This piece closes the valve port of an air gun, guides the valve stem and carries its seat. All depths run inward from the port's face.

The aluminium body has a 12.9 mm recess 2.2 mm deep, whose mouth flares to 13.6 mm over the first 0.6 mm to lead in an O-ring and must be covered, M12 x 1 thread to 12.5, an 11 mm bore to 19.5, then a lead-in to a 9 mm bore, which is full size from 20.5 to 39. Supply air at up to 10 bar fills the 9 mm bore. A 4 mm outlet passage leaves the wall of the 11 mm bore about 15 mm in, at one side only.

The stem has a 3.5 mm rod that comes out to the trigger, a 4.92 mm land from 0 to 7 mm deep with a 3.2 x 1 O-ring, and a 3.5 mm waist behind it. When shut, its 3 x 1.5 sealing ring is centred 23.8 mm deep, against a 7.5 mm disc whose face is at 24.5. It opens 3 mm inward, and is fitted from the inner end. No air may pass round the outside. 20,000 a year.

I turn it from 14 mm brass hexagon bar, which cuts cleanly, gives a smooth seat and runs well against a steel stem. It is nickel plated.

The inner end, 24.5 mm deep, has a 45 degree seat that opens from 5.5 to 6.9 mm. The stem's disc is wider and stops on the end face, so the ring isn't crushed.

Air flows along a 5.5 mm throat and out through a 3.5 mm cross hole, open on both sides. A groove 5 mm wide surrounds it, so the air finds the outlet passage wherever the thread comes tight.

The stem's ring passes the cross hole loosely in the throat, then enters its 5 mm bore by a 20 degree cone. The front hole is 3.6 mm and guides the rod.

Two O-rings seal the outside: one in the relief under the head, and one in a groove on the 8.9 mm nose.

CAD program (CadQuery, mm):

```python
"""Valve gland."""

from math import cos, radians, tan
import cadquery as cq

M12 = (12, 1)
PORT_DEPTH = 2.2
VALVE_BORE = 9
GLAND_AF, GLAND_HEAD, ROD_D = 14, 3.5, 3.5
GLAND_THREAD, GLAND_L, GLAND_BORE = 11, 24.5, 5
CROSS_D = 3.5
CROSS_Z = -14.5
NOSE_RING_Z = -22.3
RING_GROOVE = 1.4
THROAT_D, THROAT_Z, THROAT_LEAD = 5.5, -11.7, 20  # the stem ring passes the cross hole unsqueezed, and enters its bore by a 20 degree cone
SEAT_D = 6.9


def turned(profile, af):
    """A half section of (radius, z) revolved about z, from hexagon bar of this size."""
    bar = cq.Workplane("XY").polygon(6, af / cos(radians(30))).extrude(100, both=True)
    return cq.Workplane("XZ").polyline(profile).close().revolve(360, (0, 0), (0, 1)).intersect(bar)


def hexagon(af, z0, z1):
    """The half section of a hexagon whose corners are chamfered at 30 degrees."""
    flat, corner = af / 2 - 0.2, af * 0.6
    drop = (corner - flat) * tan(radians(30))
    return [(flat, z0), (corner, z0 + drop), (corner, z1 - drop), (flat, z1)]


def stud(thread, shoulder, tip, relief):
    """The half section of a thread from its shoulder to its tip: relief, crest and lead chamfer."""
    (d, pitch), way = thread, 1 if tip > shoulder else -1
    root = d / 2 - 0.8 * pitch
    return [(root, shoulder), (root, shoulder + way * relief), (d / 2, shoulder + way * relief), (d / 2, tip - way * 0.7 * pitch), (d / 2 - 0.7 * pitch, tip)]


def ring_groove(outside, root, z, width=RING_GROOVE):
    return [(outside, z - width / 2), (root, z - width / 2), (root, z + width / 2), (outside, z + width / 2)]


NOSE_R = VALVE_BORE / 2 - 0.05
GLAND_REAR = [(NOSE_R - 0.3, -GLAND_L), (NOSE_R, 0.5 - GLAND_L), *ring_groove(NOSE_R, NOSE_R - 0.75, NOSE_RING_Z), *ring_groove(NOSE_R, NOSE_R - 0.75, CROSS_Z, 5),
              (NOSE_R, -GLAND_THREAD), *stud(M12, 0, -GLAND_THREAD, PORT_DEPTH)[::-1]]
GLAND_INSIDE = [(ROD_D / 2 + 0.05, GLAND_HEAD), (ROD_D / 2 + 0.05, 1.4), (GLAND_BORE / 2, 1.1), (GLAND_BORE / 2, THROAT_Z + (THROAT_D - GLAND_BORE) / 2 / tan(radians(THROAT_LEAD))), (THROAT_D / 2, THROAT_Z),
                (THROAT_D / 2, (SEAT_D - THROAT_D) / 2 - GLAND_L), (SEAT_D / 2, -GLAND_L)]

gland = turned([*GLAND_REAR, (GLAND_AF * 0.6, 0), *hexagon(GLAND_AF, 0, GLAND_HEAD)[2:], *GLAND_INSIDE], GLAND_AF)
cross_hole = cq.Workplane("YZ").center(0, CROSS_Z).circle(CROSS_D / 2).extrude(GLAND_AF / 2, both=True)

result = gland.cut(cross_hole)
```
